- Carrier behind a robot's bumper skin: guides it, returns it and works two switches.
- Datum: bumper arc's vertical axis; f forward, x across, floor z=0; mm, bumper at rest.
- Skin (frame and window): inside radius 127.3, ±62°, z 21–46; pegs Ø1.6 at x 0 and ±40, z 43.6, locate the frame for welding; the window is glued on.
- Two fixed bulkheads, x ±38.5, f 101.5–104.9, with slots 5.3 wide centred at z 28. Stroke 2.5 rearward, then a solid stop.
- Behind each, a 7 long fork retains a Ø7 washer, held by a 2.2x6.5 screw.
- Springs: inside Ø7, 11.5 long from the bulkhead's front; 1.4 N each.
- Switch levers: tips x ±24.3, z 26–29. Hold them forward at f 102.9; the switches open after 0.8 of stroke, and the levers come free after 2.0.
- Sensors at 0°, ±54°: beams 4.4 square, 8.4 apart, z 30.6–35; hoods reach radius 122.6.
- Knock: 1.25 kg at 0.2 m/s.
- 100,000 yearly.

One injection moulding in ABS keeps guides, switch hooks and sensor holes in register. The curved wall is 1.8 mm thick, with a shelf along the inside near z 40 that stiffens it above the sensor hoods.

Two 5 mm posts slide in the bulkheads. Each has a 6.5 mm shoulder that meets the bulkhead after exactly 2.5 mm, so the posts take the blow and not the switches. Further forward is a spring seat slightly over 7 mm across, on which the end coil clings during assembly. The posts are cored from the front against sink, and piloted at the rear for the washer's screw.

The hooks reach behind the levers and pull them forward at rest. A knock moves the hook away from its lever, so overtravel does no harm. Windows in the wall let the mould form the hooks without slides.

Each sensor looks through two holes 6 x 8.5 mm. The 3.4 mm bar between them blocks light that glints back from the skin.

The model, in CadQuery:

```python
"""Bumper body. The black carrier behind frame and window. Forward is -y.
BULKHEAD_Y and BUMP_SWITCH are measured from the robot's axis, one stroke behind the bumper's."""

import math
import cadquery as cq

BODY_R, HEIGHT = 130, 60
SEAM_Z = 45
DRAFT = 0.6
BAND_DRAFT = 2
COVE = 0.8
SIDES = (1, -1)  # left, right
BUMPER_R, BUMPER_WALL, BUMPER_ARC, BUMPER_FOOT_Z, BUMPER_CORNER = 129.5, 2.2, 62, 21, 11
BUMPER_STROKE = 2.5
BACKING_R, BODY_WALL = BUMPER_R - BUMPER_WALL, 1.8  # the bumper body behind frame and window
BUMPER_PEGS, BUMPER_PEG_Z = (-40, 0, 40), 43.6
GUIDE_X, GUIDE_Z, GUIDE_D = 38.5, 28, 5  # guide posts
BULKHEAD_Y = -105.7
BULKHEAD_T = 3.4
FORK_L = 7  # the retainer's fork fills this room between bulkhead and washer; without it the spring is slack
BUMPER_SPRING = dict(wire=0.5, outer=8, active_coils=5, free_length=17, fitted_length=11.5)  # 1.4 N at rest
BUMP_SWITCH, HOOK_X = (19.2, -113.4, 24.8), (22.1, 26.2, 28.3)  # the hook that holds its lever: toe, stem's inner and outer face
SWITCH_T = 5.8
SWITCH_HINGE = (-5.4, 5.3)
LEVER_L = 10.8
LEVER_LIFT = 25
BUMP_HELD = 11.5  # degrees that a lever is held down; the bumper's hook presses the tip 0.8 past the switching point
BUMP_TIP = SWITCH_HINGE[1] + 0.15 + LEVER_L * math.sin(math.radians(LEVER_LIFT - BUMP_HELD))
EYE_Z = 29
EYE_ARC = 54
EYE_HOLE, EYE_BAR = (6, 8.5), 3.4  # each beam has a hole of its own; the bar between the holes covers the window's glint
SMALL_PILOT = 1.75


def lean(height, draft=DRAFT):
    """What a drafted face moves over a height."""
    return abs(height) * math.tan(math.radians(draft))


EYE_ANGLES = (0, EYE_ARC, -EYE_ARC)


def front(forward):
    """A workplane that faces forward: x across, y up."""
    return cq.Workplane("XZ", origin=(0, -forward, 0))


def turn_guides(points):
    """An (r, forward) outline revolved about the axis of each guide."""
    solid = (
        cq.Workplane("XY")
        .polyline([(r, -forward) for r, forward in points])
        .close()
        .revolve(360, (0, 0, 0), (0, 1, 0))
    )
    return solid.translate((GUIDE_X, 0, GUIDE_Z)).union(solid.translate((-GUIDE_X, 0, GUIDE_Z)))


def bumper_band(grow=0, end_lean=1, inner=112, outer=138):
    """A patch of the front, to both sides by the angle BUMPER_ARC, with round lower corners. It narrows inward by its draft."""
    start = BUMPER_ARC - math.degrees(BUMPER_CORNER / BUMPER_R)
    ends, edges = [], []
    for r in (inner, outer):
        more = grow + (r - BUMPER_R) * math.tan(math.radians(BAND_DRAFT))
        low, high, turning = BUMPER_FOOT_Z - more, HEIGHT + more, BUMPER_CORNER + more
        middle, turn_in = (
            (turning * math.cos(a), low + turning + turning * math.sin(a))
            for a in (math.radians(-(90 + end_lean) / 2), math.radians(-end_lean))
        )
        ends.append(
            front(r)
            .moveTo(0, low)
            .threePointArc(middle, turn_in)
            .lineTo(turn_in[0] + lean(high - turn_in[1], end_lean), high)
            .lineTo(0, high)
            .close()
            .val()
        )
        edges.append([(r, low), (r, high)])
    patch = (
        cq.Workplane("XZ")
        .polyline(edges[0] + edges[1][::-1])
        .close()
        .revolve(2 * start, (0, 0, 0), (0, 1, 0))
        .rotate((0, 0, 0), (0, 0, 1), -90 - start)
    )
    cap = cq.Workplane(obj=cq.Solid.makeLoft(ends, True)).rotate((0, 0, 0), (0, 0, 1), start)
    return patch.union(cap).union(cap.mirror("YZ"))


BULKHEAD_FACE = -(BULKHEAD_Y - BULKHEAD_T / 2) - BUMPER_STROKE  # along the bumper's own forward direction
GUIDE_END, SPRING_SEAT = BULKHEAD_FACE - BULKHEAD_T - FORK_L, BULKHEAD_FACE + BUMPER_SPRING["fitted_length"]
EYE_HOLES = [(s * (EYE_BAR + EYE_HOLE[0]) / 2, -BACKING_R) for s in SIDES]
HOOK_Z, HOOK_H = BUMP_SWITCH[2] + SWITCH_T / 2, 4.4
HOOK_FACE = -(BUMP_SWITCH[1] + BUMP_TIP) - BUMPER_STROKE
HOOK_WINDOWS = [(s * (HOOK_X[0] + HOOK_X[1] + 0.3) / 2, HOOK_Z) for s in SIDES]


def switch_hook():
    """At rest it holds the left switch pressed. A knock, also a slanting one, opens it within 0.8, and the lever comes free after 2.0."""
    toe, near, far = HOOK_X
    sections = [
        front(forward).moveTo((a + b) / 2, HOOK_Z).rect(b - a, high).val()
        for forward, a, b, high in (
            (BODY_R, near + 0.4, far + 1, HOOK_H + 0.1),
            (HOOK_FACE - 2, near, far, HOOK_H - 0.5),
        )
    ]
    foot = (
        cq.Workplane("ZX", origin=(0, -HOOK_FACE, 0))
        .moveTo(HOOK_Z, (toe + far - 0.5) / 2)
        .rect(HOOK_H - 0.6, far - 0.5 - toe)
        .extrude(2, taper=DRAFT)
    )
    return cq.Workplane(obj=cq.Solid.makeLoft(sections)).union(foot)


inner = BACKING_R - BODY_WALL
shoulder_at, grip = BULKHEAD_FACE + BUMPER_STROKE, BUMPER_SPRING["outer"] / 2 - BUMPER_SPRING["wire"] + 0.02  # the spring's end coil clings to its seat

# curved wall with a coved rib
profile = (
    cq.Sketch()
    .polygon([
        (inner, 15), (BACKING_R, 15), (BACKING_R, SEAM_Z + 0.2), (inner, SEAM_Z + 0.05),
        (inner, 41.4), (119.5, 41), (119.5, 39.8), (inner, 39.4), (inner, 15),
    ])
    .vertices(cq.selectors.BoxSelector((inner - 0.5, 39, -1), (inner + 0.5, 42, 1)))
    .fillet(COVE)
)
body = (
    cq.Workplane("XZ")
    .placeSketch(profile)
    .revolve(360, (0, 0, 0), (0, 1, 0))
    .intersect(bumper_band(-0.8))
)
body = body.cut(
    front(HOOK_FACE)
    .pushPoints(HOOK_WINDOWS)
    .rect(HOOK_X[1] - HOOK_X[0] + 0.3, HOOK_H)
    .extrude(BODY_R - HOOK_FACE)
)

# guide posts and switch hooks, ending within the wall
hook = switch_hook()
fittings = (
    turn_guides([
        (0, BODY_R), (4.7, BODY_R), (4.5, SPRING_SEAT), (grip, SPRING_SEAT), (3.35, SPRING_SEAT - 2), (3.25, shoulder_at),
        (GUIDE_D / 2 + 0.04, shoulder_at), (GUIDE_D / 2 - 0.08, GUIDE_END), (0, GUIDE_END),
    ])
    .union(hook)
    .union(hook.mirror("YZ"))
    .intersect(cq.Workplane("XY").circle(BACKING_R - 0.5).extrude(HEIGHT))
)
body = body.union(fittings)

# cored guides, with pilot holes for thread-forming screws
body = body.cut(turn_guides([
    (0, BODY_R), (3.1, BODY_R), (2.9, SPRING_SEAT + 1.6), (1.8, SPRING_SEAT + 1.6), (1.7, shoulder_at + 2.5),
    (1.2, shoulder_at + 1.5), (1.1, GUIDE_END + 8.6), (0, GUIDE_END + 8.6),
]))
r, taper = SMALL_PILOT / 2, lean(7.2) / 2
body = body.cut(turn_guides([
    (0, GUIDE_END), (r + taper + 0.3, GUIDE_END), (r + taper, GUIDE_END + 0.3),
    (r - taper, GUIDE_END + 7.2), (0, GUIDE_END + 7.2),
]))

# eye holes
eye = (
    cq.Workplane("XY", origin=(0, 0, EYE_Z - 0.5))
    .pushPoints(EYE_HOLES)
    .rect(EYE_HOLE[0], 8)
    .extrude(EYE_HOLE[1])
)
for angle in EYE_ANGLES:
    body = body.cut(eye.rotate((0, 0, 0), (0, 0, 1), angle))

# peg holes
body = body.cut(
    front(115)
    .pushPoints([(x, BUMPER_PEG_Z) for x in BUMPER_PEGS])
    .circle(1.7 / 2)
    .extrude(BODY_R - 115)
)

result = body
```
